A television's two loudspeaker boxes sound through the front of its housing, and each needs a cover that lets the sound out and keeps fingers off the cones.

- It lies in a recess 0.7 mm deep, where it has 172 x 64 mm below a line in the face that must stay clear. It must not stand proud of the face.
- Behind it are two round openings of 59 mm, 43 mm left and right of the recess's centre. Four upright bars, 1.6 mm wide, cross each one and support the cover.
- At least 40% of the area in front of the cones is open, and no hole is wider than 4 mm.
- It takes the push of a finger without a lasting dent.
- It is seen from the front, in living rooms.
- 200,000 a year, two to a set.

With only 0.7 mm of depth, a moulded grid would be too weak, so this is a steel sheet of 0.6 mm. It ends 0.1 mm below the face, which is left for paint and a thin tape. At 171.4 x 63.4 mm it stays 0.3 mm inside its room all round.

The holes are 3.2 mm wide on a 4.3 mm triangular pitch. That opens 50% of the perforated area and leaves webs of 1.1 mm, nearly twice the thickness, which a punch can leave standing. There are 563 holes in 15 staggered rows. They run over the whole field and not just over the cones, so the front looks even. A plain rim of 4 mm or more remains for fixing and keeps the sheet flat.

At 200,000 a year a progressive die pays: it perforates the strip in several stations and then blanks the piece. Paint follows, because the cut edges of DC01 steel would rust.

The model, in FreeCAD:

```python
"""Grille."""

from math import cos, radians

import FreeCAD as App
import Part
from FreeCAD import Vector

FIELD = (172, 64)
GRILLE, GRILLE_T, GRILLE_HOLE, GRILLE_PITCH, GRILLE_COUNT = (FIELD[0] - 0.6, FIELD[1] - 0.6, 0.7), 0.6, 3.2, 4.3, (38, 15)


def grille_holes():
    columns, rows = GRILLE_COUNT
    return [((i - (columns - 1 - j % 2) / 2) * GRILLE_PITCH, (j - (rows - 1) / 2) * GRILLE_PITCH * cos(radians(30))) for j in range(rows) for i in range(columns - j % 2)]


width, height, corner = GRILLE
plate = Part.makeBox(width, height, GRILLE_T, Vector(-width / 2, -height / 2, 0))
corners = [e for e in plate.Edges if e.BoundBox.ZLength > GRILLE_T / 2]
plate = plate.makeFillet(corner, corners)

holes = [Part.makeCylinder(GRILLE_HOLE / 2, GRILLE_T, Vector(x, y, 0)) for x, y in grille_holes()]
grille = plate.cut(holes)

result = grille
Part.show(result)
```
